Copper coils lie in the steel slots of a servo motor's stator, fed by a drive with about 310 V on its DC link. Something must keep wire and steel apart.

Requirements, with radii from the motor's axis:
- The slot is 4.2 mm wide at radius 32 mm. Its walls open by 7.5° each side and end in a round bottom of 3.2 mm radius, centred at 40.6 mm.
- Inward of 32 mm a 2.2 mm mouth must stay open for the wires.
- The core is 60 mm long, with sharp stamped edges at both ends.
- Just past each end the wires start to lean over; 8 mm out they lie in the end rings.
- A separate closing piece goes in later and laps the inside of the walls.
- As much of the slot as possible must be left for copper.
- Varnish follows; the winding stays below 130 °C.
- 240,000 a year.

A thin film takes the least copper room, so the liner is 0.25 mm polyester. That withstands several kilovolts, far above the 310 V link, and is tough enough for wires dragged over it.

A strip is cut on a steel-rule die and folded over a hot former, so that it keeps its U shape in the slot. The outside follows the walls and the 3.2 mm round bottom exactly, with no trapped air or lost space. The two legs end at radius 32.2 mm, just short of the tooth tips, so the mouth stays open for winding and the closing piece can lap them.

The liner is 64 mm long. It stands 2 mm out of the core at each end, which keeps the wires off the sharp sheet edges where they start to bend and still leaves the coils room to turn.

CAD program (FreeCAD, mm):

```python
"""Slot liner. A strip of film, folded to the slot; its middle lies at z = 0."""

import math
import FreeCAD as App
import Part
from FreeCAD import Vector

CORE_L = 60
SLOTS = 24
TOOTH_W = 4.2
SLOT_NECK = 32
SLOT_CENTRE = 40.6
SLOT_HALF = 180 / SLOTS
SLOT_R = SLOT_CENTRE * math.sin(math.radians(SLOT_HALF)) - TOOTH_W / 2
FILM_T = 0.25
LINER_FROM, LINER_OUT = SLOT_NECK + 0.2, 2


def tan(degrees):
    return math.tan(math.radians(degrees))


def polar(radius, angle):
    return radius * math.cos(math.radians(angle)), radius * math.sin(math.radians(angle))


def slot_flank(x, inset=0):
    """Half the slot's width at x from the axis: the teeth have parallel sides."""
    return x * tan(SLOT_HALF) - (TOOTH_W / 2 + inset) / math.cos(math.radians(SLOT_HALF))


def u_face(start, centre, radius, thick, way):
    """The section of the liner: two legs from start along the teeth, and a bend of that outside radius toward way (1 or -1) along x."""
    rims = []
    for inset in (0, thick):
        (dx, dy), (ex, ey) = polar(radius - inset, 90 + SLOT_HALF), polar(-inset, 90 + SLOT_HALF)
        rims.append([
            Vector(start[0] + ex, start[1] + ey, 0),
            Vector(centre + dx, dy, 0),
            Vector(centre + way * (radius - inset), 0, 0),
            Vector(centre + dx, -dy, 0),
            Vector(start[0] + ex, -start[1] - ey, 0),
        ])
    outer, inner = rims
    inner.reverse()
    edges = []
    for (a, b, crown, c, d), end in ((outer, inner[0]), (inner, outer[0])):
        edges += [Part.makeLine(a, b), Part.Arc(b, crown, c).toShape(), Part.makeLine(c, d), Part.makeLine(d, end)]
    return Part.Face(Part.Wire(edges))


def liner_face():
    return u_face((LINER_FROM, slot_flank(LINER_FROM)), SLOT_CENTRE, SLOT_R, FILM_T, 1)


half_length = CORE_L / 2 + LINER_OUT
liner = liner_face().translated(Vector(0, 0, -half_length)).extrude(Vector(0, 0, 2 * half_length))

result = liner
Part.show(result)
```
